Six slide blocks carry the moving axes of each plotter along 8 mm shafts, and this is their body; 12,000 are needed a year. It holds a sealed ball bushing, 15 mm outside and 24 mm long, whose axis is the datum. A beam lies on its flat top, 11 mm above that axis.

Two M4 screws come down through the beam, 16 mm apart along the shaft. They lie 12 mm to one side of the axis, and the block must fit either way round. A block carries about 5 N, but a jammed axis can push along the shaft with up to 69 N, and the bushing must not shift. Indoor dust is the worst of its surroundings.

The outline is the same along the whole shaft, so I extrude it in 6063-T6 and saw it to 30 mm. At 12,000 a year that leaves only the bore, its grooves and the threads to machine.

The bore is 14.99 mm, a light press for the bushing, with a 0.3 mm lead-in at the end where it enters. A press alone could creep under 69 N. Two grooves, 15.7 mm in diameter and 24.1 mm apart, therefore take circlips at the bushing's ends. Beyond each groove 1.85 mm of metal remains. Bore and grooves are cut in one set-up, and the bore is plugged during anodising.

The top is 34 mm wide. Four M4 threads, 8 mm deep, lie on a 24 × 16 mm pattern, so the same block accepts its two screws on either side. They and their core holes pass the bore with almost 2.9 mm of wall. Below, the section follows the bushing with a 10.8 mm radius, a wall of 3.3 mm.

CAD program (build123d, mm):

```python
"""Block housing. The shaft runs along y through the origin; the bushing goes in from -y."""

from build123d import *

GRID = 8
M4 = 4
M4_CORE = 3.3
LEAD_IN = 0.3
BLOCK_W, BLOCK_L, BLOCK_H, BLOCK_SIDE, BLOCK_AXIS, BLOCK_HOLES, BLOCK_THREAD = 34, 30, 22, 17, 11, 24, 8
BLOCK_FOOT, BLOCK_STEP, BLOCK_BOSS, BLOCK_CORNER = 6, 0.5, 10.8, 0.4
BLOCK_SCREWS = [(i * BLOCK_HOLES / 2, j * GRID) for i in (-1, 1) for j in (-1, 1)]  # on the beams' pitch
BLOCK_BORE = 14.99  # 15 K7, a light press for an LM8UU bushing
CLIP_GROOVE_D, CLIP_GROOVE_W, CLIP_SPAN = 15.7, 1.1, 24.1  # DIN 472 15, at each end of the bushing
UP = (0, 0, 1)
ON_Z = (Align.CENTER, Align.CENTER, Align.MIN)
UNDER_Z = (Align.CENTER, Align.CENTER, Align.MAX)


def at(x, y, z, z_dir=UP, x_dir=None):
    return Location(Plane((x, y, z), x_dir=x_dir, z_dir=z_dir))


def block_section(bore):
    """The shaft's axis is the origin; the base is up."""
    with BuildSketch() as section:
        with Locations((0, BLOCK_AXIS)):
            RectangleRounded(BLOCK_W, BLOCK_FOOT, BLOCK_CORNER, align=(Align.CENTER, Align.MAX))
            RectangleRounded(BLOCK_W - 2 * BLOCK_STEP, BLOCK_SIDE, BLOCK_CORNER, align=(Align.CENTER, Align.MAX))
        Circle(BLOCK_BOSS)
        Circle(bore / 2, mode=Mode.SUBTRACT)
    return section.sketch


with BuildPart() as housing:
    extrude(Plane.XZ * block_section(BLOCK_BORE), amount=BLOCK_L / 2, both=True)
    chamfer(housing.faces().sort_by(Axis.Y)[0].inner_wires()[0].edges(), LEAD_IN)
    with Locations(*[at(0, s * CLIP_SPAN / 2, 0, (0, s, 0)) for s in (-1, 1)]):
        Cylinder(CLIP_GROOVE_D / 2, CLIP_GROOVE_W, align=ON_Z, mode=Mode.SUBTRACT)
    with Locations(*[(x, y, BLOCK_AXIS) for x, y in BLOCK_SCREWS]):
        Cylinder(M4 / 2, BLOCK_THREAD, align=UNDER_Z, mode=Mode.SUBTRACT)
        Cylinder(M4_CORE / 2, BLOCK_H, align=UNDER_Z, mode=Mode.SUBTRACT)

result = housing.part
```
